The tug's towing bar is carried by two struts of 30 × 30 × 3 mm square steel tube. Each strut needs an end piece that joins it to the tug's rear wall, and the whole coupling must be removable for repair.

Take the strut's centre line as the datum. The wall is a flat 10 mm steel plate with two M10 threaded holes, 33 mm above and below the datum. Its lower edge is 49 mm below the datum, and a body panel begins 87 mm above it. Toward the tug's outer side, the edge of another panel lies on the wall, 22 mm from the datum. The far end of the tube is closed by a weld, and the coupling is powder-coated in an oven after welding.

The train pulls with up to 1,300 N, below the height of the struts. Each strut gets half: 650 N of pull, and 60 N m that bends it up and down. It stands in road spray. We need 120 a year.

This is a flange, and a flat plate is enough: 40 × 96 mm, laser-cut from 8 mm S235 and welded to the tube's end.

Over 66 mm the 60 N m gives 910 N on one screw, and the pull adds 325 N. This 1.24 kN acts 18 mm from the tube's face. The plate sees 22 N m across 40 mm, or 52 MPa, which leaves room for snatches.

The height follows from the wall. With 48 mm below the datum, the foot ends 1 mm above the wall's lower edge, and it still covers a 20 mm washer under each screw. The 40 mm width leaves 5 mm beside the tube for the weld, and clears the panel at its side by 2 mm.

The screw holes are 11 mm, so that two welded struts find their threads. A third hole of 8 mm, in the middle, opens into the tube. Without it, air sealed inside would expand in the coating oven and could blow through the weld.

The part in build123d (millimetres):

```python
"""Coupling foot."""

from build123d import *

COUPLING_FOOT = (40, 96, 8, 33)  # width, height, thickness, screws from the middle
CLEAR = {2: 2.4, 3: 3.4, 4: 4.5, 5: 5.5, 6: 6.6, 8: 9, 10: 11, 12: 13.5}


def cut_holes(d, spots):
    with BuildSketch() as holes:
        with Locations(*spots):
            Circle(d / 2)
    return holes.sketch


width, height, thick, screws = COUPLING_FOOT
with BuildPart() as foot:
    with BuildSketch():
        RectangleRounded(width, height, 6)
        add(cut_holes(CLEAR[10], [(0, -screws), (0, screws)]), mode=Mode.SUBTRACT)
        Circle(4, mode=Mode.SUBTRACT)  # vents the strut
    extrude(amount=thick)

result = foot.part
```
